Spray nozzles stand along two bent stainless pipes on an orchard sprayer. This part connects each nozzle, and on each pipe one hose fitting, to the pipe.

- Pipe: 18 mm outside, 2 mm wall, with a 12 mm cross hole in one side.
- The nozzle's seat lies 25 mm from the pipe's surface, square to the hole's axis.
- Nozzles and fittings have a male G1/4 thread, which enters by up to 9 mm. A nozzle is turned to its aim, then locked by a sealing nut, 17 mm across flats, that presses on the seat.
- Flow: about 1.3 l/min at a nozzle, 7.5 l/min at a hose fitting.
- Pressure 25 bar at most, and it must not leak at the pipe.
- Crop chemicals, inside and out.
- 4,200 a year.

Crop chemicals and a stainless pipe both point to 304, TIG-welded on. At 4,200 a year it is a plain bar-lathe part.

The head is 20 mm across, and its 0.5 mm chamfer leaves a flat face of 19 mm. The locking nut's 19.6 mm corners overhang that by 0.3 mm, but the seal lies within the nut's 17 mm flats, so it has a full face. It is tapped G1/4, 10 mm deep, for the 9 mm that can enter. Round the thread 3.4 mm of wall remains, and 25 bar stresses it to 2.5 x 13.2 / (2 x 3.4) = 5 MPa.

Below the head it tapers to an 11.8 mm neck. The neck stands 5 mm clear of the pipe, which gives the torch room to go right round the seam; a 20 mm head down on an 18 mm pipe would hide it. The neck runs on 4 mm into the 12 mm hole and centres the socket for welding. It has no shoulder, and 0.2 mm of play, so a jig must hold the seat 25 mm from the pipe and square to the hole's axis until the socket is tacked.

A 6 mm bore carries the liquid. At the hose fitting's 7.5 l/min it flows at 4.4 m/s.

The model, in FreeCAD:

```python
"""Nozzle socket. The nozzle's seat is at z = 0, and the pipe's surface at z = -25."""

import math
import FreeCAD as App
import Part
from FreeCAD import Vector

G14 = 13.16
G14_PITCH = 1.337
SOCKET_D, SOCKET_L, SOCKET_SPIGOT, SOCKET_HOLE, SOCKET_TAP, SOCKET_BORE = 20, 25, 4, 12, 10, 6
SOCKET_NECK, SOCKET_TAPER = 5, 4  # a neck stands clear of the pipe, so that the torch goes round the seam


def section(*corners):
    """A half section (radius, height), ready to revolve about z."""
    points = [Vector(r, 0, z) for r, z in corners]
    return Part.Face(Part.makePolygon(points + points[:1]))


def tapped(d, pitch, deep):
    """The room of a blind tapped hole that runs down from z = 0."""
    core, drilled = (d - pitch) / 2, deep + 3 * pitch
    room = section((0, 0), (0, -drilled - core * math.tan(math.radians(20))), (core, -drilled), (core, -deep), (d / 2, -deep), (d / 2, 0))
    return room.revolve(Vector(0, 0, 0), Vector(0, 0, 1), 360)


spigot = SOCKET_HOLE / 2 - 0.1
socket = section((0, -SOCKET_L - SOCKET_SPIGOT), (spigot, -SOCKET_L - SOCKET_SPIGOT), (spigot, SOCKET_NECK - SOCKET_L),
                 (SOCKET_D / 2, SOCKET_NECK + SOCKET_TAPER - SOCKET_L), (SOCKET_D / 2, -0.5), (SOCKET_D / 2 - 0.5, 0), (0, 0))
socket = socket.revolve(Vector(0, 0, 0), Vector(0, 0, 1), 360)
socket = socket.cut(tapped(G14, G14_PITCH, SOCKET_TAP))
socket = socket.cut(Part.makeCylinder(SOCKET_BORE / 2, SOCKET_L + SOCKET_SPIGOT + 1, Vector(0, 0, -SOCKET_L - SOCKET_SPIGOT - 1)))

result = socket.removeSplitter()
Part.show(result)
```
